People haul an underwater vehicle in by its tether, with 200 N, and this link carries that pull from the tail boom to the dry hull. Datum is the hull's rear end face. In it are two M5 threads, 45 mm either side of the boom's axis and level with it. The boom's end lies 103 mm aft and has an M6 thread. A cord grip, 13 mm across and 22 mm long, is screwed into it from the hull's side, through the link, and needs a spanner. Between 33 mm and the boom, the link must pass a channel 42 mm wide, whose floor lies 9 mm under the boom's axis and has corners of 7 mm radius. On the axis, a 15 mm plug stands 32 mm out of the hull and is locked by hand. Fresh and sea water; ten a year.

Pull, boom and both threads lie in one plane, so the link can be flat. It is laser-cut from 12 mm plate of aluminium 6061-T6, then drilled edgewise and anodised. That thickness leaves 2.7 mm beside the 6.6 mm hole for the grip.

Two legs, 7 mm wide, run 24 mm apart round the grip. They are 38 mm wide over all, with 2 mm to spare on each side of the channel and 0.6 mm at its rounded lower corners. Past the channel they splay by 18 mm each, so that fingers get round the plug. They end in feet 9 mm thick for the M5 screws.

The eye, 8 mm thick, works hardest. As a beam between the two M5 screws, with no help from their clamping, it sees 200 × 90 / 4 = 4,500 N mm, and the section beside the hole has 58 mm³: 78 MPa. The legs run 29.5 mm inside the screws and see 100 × 29.5 / 98 = 30 MPa. Both are well under the yield of 240 MPa.

CAD program (build123d, mm):

```python
"""Tow yoke.

x runs forward: the hull's rear end face, the datum, lies at x = 228 and the boom's end at x = 125.
The plate lies on z = 0, with the boom's axis at y = 0, z = 6.
"""

import math
from build123d import *

TUBE_X = (319, 795)
PLUG_L = 22
HOUSING_L = 113
MOUTH_X = (TUBE_X[0] + PLUG_L, TUBE_X[1] - PLUG_L)
BOOM_Z = 28  # the boom's height over the hull's axis; the plate has a z of its own
BOOM_X = (-97, 125)
YOKE_T, YOKE_EYE, YOKE_GAP, YOKE_LEG, YOKE_KNEE_X, YOKE_SPLAY, YOKE_FOOT = 12, 8, 24, 7, 197, 18, 9
YOKE_HOLES = [(45, BOOM_Z), (-45, BOOM_Z)]
YOKE_W = 99
CLEAR = {2.5: 2.9, 3: 3.4, 4: 4.5, 5: 5.5, 6: 6.6}


def facing(origin, z_dir, x_dir=None):
    return Location(Plane(origin=origin, x_dir=x_dir, z_dir=z_dir))


END_X = (MOUTH_X[0] - HOUSING_L, MOUTH_X[1] + HOUSING_L)


def yoke_outline():
    """An eye for the cord grip, two legs that pass the channel, and two feet on the hull's end face."""
    eye, foot, inner, outer = BOOM_X[1], END_X[0], YOKE_GAP / 2, YOKE_GAP / 2 + YOKE_LEG
    knee = YOKE_KNEE_X + YOKE_LEG * math.tan(math.pi / 8)
    half = [(eye, outer), (YOKE_KNEE_X, outer), (YOKE_KNEE_X + YOKE_SPLAY, outer + YOKE_SPLAY), (foot - YOKE_FOOT, outer + YOKE_SPLAY), (foot - YOKE_FOOT, YOKE_W / 2),
            (foot, YOKE_W / 2), (foot, inner + YOKE_SPLAY), (knee + YOKE_SPLAY, inner + YOKE_SPLAY), (knee, inner), (eye + YOKE_EYE, inner)]
    with BuildSketch() as outline:
        Polygon(*[(x, -y) for x, y in half], *half[::-1], align=None)
        fillet(outline.vertices(), 2)
    return outline.sketch


with BuildPart() as yoke:
    extrude(yoke_outline(), amount=YOKE_T, dir=(0, 0, 1))
    with Locations(facing((BOOM_X[1], 0, YOKE_T / 2), (-1, 0, 0))):
        Hole(CLEAR[6] / 2, YOKE_EYE)
    with Locations([facing((END_X[0], y, YOKE_T / 2), (1, 0, 0)) for y, _ in YOKE_HOLES]):
        Hole(CLEAR[5] / 2, YOKE_FOOT)

result = yoke.part
```
